- Job: close the outer face of a mower's drive wheel over its axle nut. Styling wants a five-spoked look, and no dirt may collect behind the face.
- Datum: outer face of the wheel's web, on the wheel's axis; heights run outward.
- The web has five radial slots, 4.4 mm wide and 5.2 long, on a 78 mm radius at 36° and every 72° on. The web is 3 mm thick.
- Nut and axle end reach 11 mm high.
- A separate ring, 93.6 mm in inner radius, presses down at 8.5 mm height. Its hooks pass outside 97 mm radius at the slots' angles.
- Nothing may stand higher than 18 mm.
- Sun, wet grass, knocks from edging stones. No paint.
- 40,000 a year.

The face must clear the nut, locate on the slots and take the ring's pressure. I mould it in ASA, which keeps its colour in the sun without paint.

The face is 2.2 mm thick and its underside lies 12.8 mm high, 1.8 mm over the axle end. A shoulder at 8.5 mm runs out to 96 mm radius, so the ring overlaps it by 2.4 mm and still leaves room for the hooks. If the face kept its 2.2 mm right out to the rim, only 1.0 mm of plastic would join it to the shoulder, less than half the face's thickness and too weak for knocks. So the inside corner is filled along a 45° slope, from 91 mm radius at 8.0 mm height to 93.6 mm radius at 5.3 mm, which leaves 2 mm. Under the shoulder the plastic grows to 3.3 mm, but the ring covers any sink mark there.

Five openings between the spokes have walls of 2.1 mm that run down to the web. They close off the space behind the face and prop it against knocks. They lean 12°, so the mould shuts off at their feet without slides.

Five pegs, 3.8 mm at the tip, drop into the slots. The slots are radial, so the pegs centre the cover even if it shrinks a little differently from the wheel. Solid pegs would be 4 mm thick at the root on a 2.2 mm face, and would leave sink marks on the spokes. So each is a cross of two ribs as wide as a solid peg, one along the slot and one across it, 1.2 mm thick at the root. That is 55% of the face's thickness, and the mould needs no long thin core pins.

The model, in build123d:

```python
"""Wheel cover, drawn about the wheel's axis. z runs outward; the datum, the outer face of the wheel's web, lies at z = 238."""

import math
from build123d import *

SUB = Mode.SUBTRACT


def tan(degrees):
    return math.tan(math.radians(degrees))


def polar(r, degrees):
    return r * math.cos(math.radians(degrees)), r * math.sin(math.radians(degrees))


def whole(half):
    """An outline from its left half; points on the middle plane stand once."""
    return [*half, *[(p[0], -p[1], *p[2:]) for p in half[::-1] if p[1]]]


def shifted(points, by):
    """An anticlockwise outline of (x, y, corner radius), moved outward."""
    out = []
    for a, p, b in zip([points[-1], *points], points, [*points[1:], points[0]]):
        u, v = Vector(p[0] - a[0], p[1] - a[1]).normalized(), Vector(b[0] - p[0], b[1] - p[1]).normalized()
        step = Vector(u.Y + v.Y, -u.X - v.X) * (by / (1 + u.dot(v)))
        radius = p[2] if len(p) > 2 else 0
        out.append((p[0] + step.X, p[1] + step.Y, max(radius + math.copysign(1, u.cross(v).Z) * by, 0.3) if radius else 0))
    return out


def outline(points, by=0.0, z=0.0):
    """The closed wire through (x, y, corner radius), moved outward by some millimetres, at a height."""
    turn = sum(a[0] * b[1] - b[0] * a[1] for a, b in zip(points, [*points[1:], points[0]]))
    points = shifted(points if turn > 0 else points[::-1], by)
    corners = []
    for a, p, b in zip([points[-1], *points], points, [*points[1:], points[0]]):
        here = Vector(p[0], p[1], z)
        u, v = (Vector(q[0] - p[0], q[1] - p[1]).normalized() for q in (a, b))
        half = math.radians(u.get_angle(v) / 2)
        back = p[2] / math.tan(half)
        corners.append((here + u * back, here + (u + v).normalized() * (p[2] / math.sin(half) - p[2]), here + v * back) if p[2] else (here, None, here))
    edges = []
    for (start, middle, end), following in zip(corners, [*corners[1:], corners[0]]):
        edges += [Edge.make_three_point_arc(start, middle, end)] if middle is not None else []
        edges += [Edge.make_line(end, following[0])] if (following[0] - end).length > 1e-6 else []
    return Wire(edges)


def prism(points, z0, z1, draft=0.0, by=0.0):
    """An outline drawn from z0 to z1; it narrows toward z1 by the draft, in degrees."""
    if not draft:
        return Solid.extrude(Face(outline(points, by, z0)), (0, 0, z1 - z0))
    return Solid.make_loft([outline(points, by, z0), outline(points, by - abs(z1 - z0) * tan(draft), z1)], ruled=True)


def post(x, y, z0, z1, d, draft=0.0):
    """A round post or hole of diameter d at z0, which narrows toward z1 by the draft."""
    seat = Plane((x, y, z0), x_dir=(1, 0, 0), z_dir=(0, 0, z1 - z0))
    return Solid.make_cone(d / 2, d / 2 - abs(z1 - z0) * tan(draft), abs(z1 - z0), seat) if draft else Solid.make_cylinder(d / 2, abs(z1 - z0), seat)


def lathe(points):
    """A half section of (radius, z, corner radius), turned about z."""
    return Solid.revolve(Face(outline(points)).transform_shape(Plane.XZ.reverse_transform), 360, Axis.Z)


def spun(shape, degrees):
    return shape.rotate(Axis.Z, degrees)


WEB_IN = 235
WEB_OUT = 238
RING_IN = 93.6
RING_LOW = 246.5
PETALS, PETAL = 5, [(19, 8, 3), (62, 22, 22), (86.5, 11.5, 4)]  # an opening's left half: radius, half width, corner
HOOKS = [36 + 72 * k for k in range(PETALS)]
COVER_PEG_R, PETAL_COVE = 78, 1.2  # the circle of the cover's pegs, and the corner behind each opening's wall
PEG_RIB = 1.2  # thickness of the pegs' ribs at the root


def cover_face(inset=0.0):
    return [(0, 253 - inset), (25, 253 - inset), (26, 252.2 - inset), (66, 251.6 - inset), (RING_IN - 0.4 - 0.3 * inset, 248 - inset)]


def petal(angle, by=0.0, low=WEB_OUT - 1):
    """An opening of the cover, which narrows toward the wheel."""
    return spun(prism(whole(PETAL), 254, low, 12, 0.4 + by), angle)


def peg(angle):
    """The two ribs of a peg, one along its slot and one across it, within a round outline."""
    r, half, tip = COVER_PEG_R, PEG_RIB / 2, WEB_IN - 0.5
    return [spun(post(r, 0, tip, 249, 3.8, -0.55) & prism([(r - a, -b), (r + a, -b), (r + a, b), (r - a, b)], 249, tip, 0.55), angle) for a, b in ((3, half), (half, 3))]


with BuildPart() as room:
    # the slope between 91 and 93.6 leaves 2 mm where the face meets the shoulder
    add(lathe([*cover_face(2.2)[:-1], (91, 246), (93.6, 243.3), (93.9, WEB_OUT - 1), (0, WEB_OUT - 1)]))
    add([petal(360 / PETALS * k, 2.1, WEB_OUT - 2) for k in range(PETALS)], mode=SUB)
    fillet(room.edges(Select.NEW).filter_by(lambda e: min((e @ 0).Z, (e @ 1).Z) > WEB_OUT + 5), PETAL_COVE)
with BuildPart() as p:
    add(lathe([*cover_face(), (RING_IN - 0.3, RING_LOW), (96, RING_LOW), (96.2, WEB_OUT), (0, WEB_OUT)]))
    add([room.part, *[petal(360 / PETALS * k) for k in range(PETALS)]], mode=SUB)
    add([rib for a in HOOKS for rib in peg(a)])

result = p.part
```
